On the right of an outdoor air-conditioner cabinet, this wall closes the compressor's bay. In mm: x right from the cabinet's middle, y back from its front, z up.

- Two service valves stick out through it, centred on y = 225, z = 95 and 155, from a bracket that spans y = 189 to 271 and steps out to the wall at z = 189. Copper lines run rearward from them, outside the wall. The wall must come off with the lines connected.
- The installer wires a terminal block at y = 120, z = 390 from outside. The block's bracket folds at z = 343 and runs down behind the wall to z = 283, screwed to it at y = 150, z = 293. The cord's clamp is screwed into this bracket through the wall, at y = 106 and 134, z = 318.
- The outer face is at x = 389.2, the rear face at y = 289.2. The rear face must reach the coil's end plate, screwed at x = 185, z = 120 and 440.
- M4 screws into the floor pan: y = 110 on the side, x = 240 on the rear, z = 31.5.
- A grip at z = 490, y = 93 and 207, pulls up with 300 N.
- The valve bracket is screwed to the wall at y = 203 and 233, z = 203.
- A cover goes over the terminals and another over the valves. Each has one screw through the wall into the bracket behind (y = 90, z = 293 and y = 260, z = 203) and one that holds in the wall (y = 150, z = 447 and y = 184, z = 45).
- The front panel's returns are screwed into the wall at y = 23, z = 170 and 400, and the top cover at y = 145 on the side and x = 300 on the rear, z = 530.5.
- Outdoors; 200,000 a year.

Taking the wall off past connected lines settles its shape. A closed hole round the valves would trap it, so I cut a notch 78 mm wide from the lower edge up to z = 185. The panel then lifts off over the lines. The notch stays narrower than the valve bracket and ends below its step, so the bracket covers the opening from behind.

The terminals get a closed window, 84 × 96 mm, centred at z = 380. It sits 10 mm below the block's middle to leave room for the cord's cores as they come up.

I punch and bend the panel from 0.8 mm electrogalvanised DC01 and powder coat it. Outdoors the zinc holds back rust where the paint is scratched. One fold at the rear corner takes the sheet on to x = 172, past the end plate's screws. Those screws and the pan's pass through 5 mm holes. The grip's screws hold in drawn collars that give M4 threads 1.8 mm of depth, at 150 N a screw.

CAD program (CadQuery, mm):

```python
"""Right panel. The notch round the valves is open downward, so that the panel lifts off with the lines connected"""

import cadquery as cq

W, H, CORNER = 780, 542, 12
D = 290
T = 0.8
COLLAR_H = 1  # of a drawn screw hole
PAN_Z = 18
TOP_R = 6
JOGGLE_Z = 517
PANEL_TOP = H - TOP_R - 0.5
RETURN, SIDE_FROM = 32, 13  # laps of the panels
SIDE, BACK = W / 2 - T, D - T  # outer faces of the side panels
LOW_Z, HIGH_Z, MID_Z = 31.5, 530.5, (120, 440)  # screw rows
TERMINAL_COVER, VALVE_COVER = (120, 370, 104, 136, 24, 30), (222, 124, 110, 140, 53, 38)  # y, z, width, height, depth, ears off the middle
GRIP_Y = 150
GRIP_Z = 476
GRIP_W = 96
GRIP_EAR_Z = 14
CLAMP_PITCH = 28
COVER_EAR = 9
PARTITION_X = 170
PLATE_SCREW = 15
PLATE_SCREW_X = PARTITION_X + PLATE_SCREW
VALVE_Y = 230
VALVE_BRACKET_W = 82
VALVE_STEP = 189
TERMINAL_Y, TERMINAL_Z = TERMINAL_COVER[0], 390
CLAMP_Z = 318
SCREW_L = 10
PILOT = 3.6
CLEAR = 5


def pair(middle, pitch):
    return middle - pitch / 2, middle + pitch / 2


def cover_ears(y, z, width, height, depth, skew):
    return [(y + s * skew, z + s * (height / 2 + COVER_EAR)) for s in (-1, 1)]


def side_face(depth=0):
    """Workplane on the side wall, in y and z."""
    return cq.Workplane("YZ", origin=(SIDE - depth, 0, 0))


def rear_face(depth=0):
    """Workplane on the rear wall, in z and x."""
    return cq.Workplane("ZX", origin=(0, BACK - depth, 0))


def holes(sheet, face, d, points):
    """Holes under the screws at these points of a face."""
    return sheet.cut(face().pushPoints(points).circle(d / 2).extrude(-SCREW_L))


def drawn_holes(sheet, face, d, points):
    """Holes for these screws to hold in, each with a collar on the side away from the seat."""
    collars = face(T).pushPoints(points).circle((d + T) / 2).extrude(-COLLAR_H)
    return holes(sheet.union(collars), face, d, points)


terminal_ears, valve_ears = cover_ears(*TERMINAL_COVER), cover_ears(*VALVE_COVER)

# A side wall that turns the rear corner
bend = CORNER - T
panel = (
    cq.Workplane("XY", origin=(0, 0, PAN_Z))
    .moveTo(SIDE, SIDE_FROM)
    .lineTo(SIDE, BACK - bend)
    .tangentArcPoint((SIDE - bend, BACK), relative=False)
    .lineTo(PARTITION_X + 2, BACK)
    .lineTo(PARTITION_X + 2, BACK - T)
    .lineTo(SIDE - bend, BACK - T)
    .tangentArcPoint((SIDE - T, BACK - bend), relative=False)
    .lineTo(SIDE - T, SIDE_FROM)
    .close()
    .extrude(PANEL_TOP - PAN_Z)
)
panel = panel.cut(
    cq.Workplane("XY")
    .box(4, RETURN + 1, H - JOGGLE_Z + 1, centered=(True, False, False))
    .translate((SIDE, 0, JOGGLE_Z - 1))
)

# the window's lower edge lies below the terminal bracket's fold at z = 343, which the cord's cores run over
window = side_face().center(TERMINAL_Y, TERMINAL_Z - 10).rect(84, 96).extrude(-T).edges("|X").fillet(8)
notch = side_face().center(VALVE_Y, 0).rect(VALVE_BRACKET_W - 4, 2 * (VALVE_STEP - 4)).extrude(-T)
panel = panel.cut(window).cut(notch)

panel = holes(
    panel,
    side_face,
    CLEAR,
    [
        (110, LOW_Z),
        *[(y, CLAMP_Z) for y in pair(TERMINAL_Y, CLAMP_PITCH)],
        (TERMINAL_Y + TERMINAL_COVER[5], terminal_ears[0][1]),  # terminal tab
        *[(y, valve_ears[1][1]) for y in pair(VALVE_Y - 12, 30)],  # valve tab
        terminal_ears[0],
        valve_ears[1],
    ],
)
panel = holes(panel, rear_face, CLEAR, [(LOW_Z, 240), *[(z, PLATE_SCREW_X) for z in MID_Z]])

panel = drawn_holes(
    panel,
    side_face,
    PILOT,
    [
        (23, 170),  # returns
        (23, 400),
        (D / 2, HIGH_Z),  # top end
        *[(y, GRIP_Z + GRIP_EAR_Z) for y in pair(GRIP_Y, GRIP_W + 2 * COVER_EAR)],
        terminal_ears[1],
        valve_ears[0],
    ],
)
panel = drawn_holes(panel, rear_face, PILOT, [(HIGH_Z, 300)])

result = panel
```
